Two of these, face to face on the ball plane, keep nine 7.144 mm balls 40° apart on a 34 mm circle inside a greased bearing, and nine rivets with 1.2 mm shanks and 2 mm heads join them midway between the balls. The pair travels round at about 710 rpm between an inner ring of 29 mm diameter and an outer ring of 38.6 mm bore, with a fixed seal on each side, its steel disc 4.9 mm and its rubber edge 4.45 mm from the ball plane; it carries only the push of the balls against their spacing. Output is 200,000 halves a year, on presses that can stretch sheet but cannot gather it.

The load is light and the space is thin, so soft DC01 strip of 0.61 mm is enough. A ring is blanked, its nine pockets are stretched in two draws with a bright anneal between them, and the rivet holes are pierced last so that drawing cannot pull them out of place. Each pocket stretches 9.5 mm of flat strip to 12.9 mm, which is 36%, and DC01 is sure of only about 28% before it breaks; with the anneal, each draw takes about 17%. The domes thin to about 0.5 mm, which the light load allows.

Each pocket has an inside radius of 3.67 mm, which gives the ball 0.1 mm of freedom. Its dome ends 4.28 mm from the ball plane, 0.6 mm short of the seal's steel disc, and stays below its rubber edge. The ring is 3.2 mm wide and clears the inner ring by 0.9 mm and the outer by 0.7 mm.

Bends have an inside radius of about one thickness. Between neighbouring pockets they leave a flat that reaches 1.18 mm either way from the rivet's centre, enough for a 2 mm head. The holes are 1.3 mm, so the shanks drop in freely.

CAD program (CadQuery, mm):

```python
"""Cage half."""

import math

import cadquery as cq

BALLS, BALL_D, PITCH_D = 9, 7.144, 34  # 9/32 inch balls
CAGE_T, CAGE_W, POCKET_R, POCKET_BEND = 0.61, 3.2, 3.67, 0.6
RIVET_HOLE = 1.3


def pocket(skin):
    """What lies under one pocket of the cage, out to that far from its inside."""
    radius, bend = POCKET_R + skin, POCKET_BEND + CAGE_T - skin
    rim = POCKET_R + 2 * CAGE_T + POCKET_BEND
    # centre of the bend between the dome and the flat
    bend_z = skin + bend
    bend_x = math.sqrt((radius + bend) ** 2 - bend_z**2)
    share = radius / (radius + bend)
    dome = (
        cq.Workplane("XZ")
        .moveTo(0, -CAGE_T)
        .lineTo(rim, -CAGE_T)
        .lineTo(rim, skin)
        .lineTo(bend_x, skin)
        .tangentArcPoint((bend_x * share, bend_z * share), relative=False)
        .tangentArcPoint((0, radius), relative=False)
        .close()
        .revolve(360, (0, 0), (0, 1))
    )
    return dome.val()


def pockets(skin):
    """The pockets of all the balls."""
    shape = pocket(skin)
    return (
        cq.Workplane("XY")
        .polarArray(PITCH_D / 2, 0, 360, BALLS)
        .eachpoint(lambda loc: shape.moved(loc))
    )


ring = (
    cq.Workplane("XY")
    .circle((PITCH_D + CAGE_W) / 2)
    .circle((PITCH_D - CAGE_W) / 2)
    .extrude(BALL_D)
)
rivet_holes = (
    cq.Workplane("XY")
    .polarArray(PITCH_D / 2, 180 / BALLS, 360, BALLS)
    .circle(RIVET_HOLE / 2)
    .extrude(CAGE_T)
)

cage = (
    cq.Workplane("XY")
    .circle(PITCH_D)
    .extrude(CAGE_T)
    .union(pockets(CAGE_T))
    .cut(pockets(0))
    .intersect(ring)
    .cut(rivet_holes)
)

result = cage
```
